Above a shut-off valve in an exhaust duct, a short length of duct must give access to the gas for a pressure hose or a relief line.

- Lower end: welded to a flange with a 104 × 2 mm tube end. Upper end: welded to a tee of the same size.
- Up to 110 mm is free between the two.
- A round boss, 28 outside, is welded into the front. Its inner end lies 47 from the duct's axis, and it takes an M20 fitting.
- Gas: moist, with NOx, ammonia and traces of acid, up to 80 °C, within 6 kPa of room pressure.
- Two per machine, 80 a year.

With tube ends of 104 × 2 on both sides, the stub is the same tube, in 316L against the acid condensate. Pressure is no issue: 0.006 × 50 / 2 = 0.15 MPa round the wall.

I saw it to 95. The boss sits at half the length, which leaves 33.4 mm of plain tube on either side between its hole and the end welds.

One 28.2 mm hole goes through the front wall only, and takes the boss. A hole of the boss's own 28 would leave no play to push it in; with 0.2 more it enters, and the weld closes the 0.1 that is left all round. At the hole's edge the bore's surface is √(50² − 14.1²) = 48 from the axis, so a boss that reaches in to 47 passes the wall all round. It can then be welded from outside.

CAD program (build123d, mm):

```python
"""Tap stub."""

from build123d import *

X = Vector(1, 0, 0)
Y = Vector(0, 1, 0)
Z = Vector(0, 0, 1)
STANDING = (Align.CENTER, Align.CENTER, Align.MIN)
CUT = Mode.SUBTRACT
DUCT_D = 104
DUCT_BORE = 100
LONG_STUB_L = 95
BOSS_D = 28
WELD_PLAY = 0.2  # of the hole round the boss that is welded into it


def toward(point, z_dir, x_dir=None):
    """The place at a point whose z axis looks along z_dir."""
    z_dir = Vector(z_dir)
    return Location(Plane(origin=point, z_dir=z_dir, x_dir=x_dir or (X if abs(z_dir.X) < 1e-6 else Z.cross(z_dir))))


def boss(points, way, d, height, mode=Mode.ADD):
    with Locations(*[toward(point, way) for point in points]):
        Cylinder(d / 2, height, align=STANDING, mode=mode)


def drill(points, way, d, depth):
    boss(points, way, d, depth, CUT)


def pierce(points, d):
    """Round holes in the open sketch."""
    with Locations(*points):
        Circle(d / 2, mode=CUT)


def ring(outer, bore, length, holes=()):
    """A disc, ring or tube standing on z = 0."""
    with BuildPart() as piece:
        with BuildSketch():
            Circle(outer / 2)
            if bore:
                Circle(bore / 2, mode=CUT)
            for d, points in holes:
                pierce(points, d)
        extrude(amount=length)
    return piece.part


with BuildPart() as piece:
    add(ring(DUCT_D, DUCT_BORE, LONG_STUB_L))
    drill([(0, 0, LONG_STUB_L / 2)], -Y, BOSS_D + WELD_PLAY, DUCT_D)

result = piece.part
```
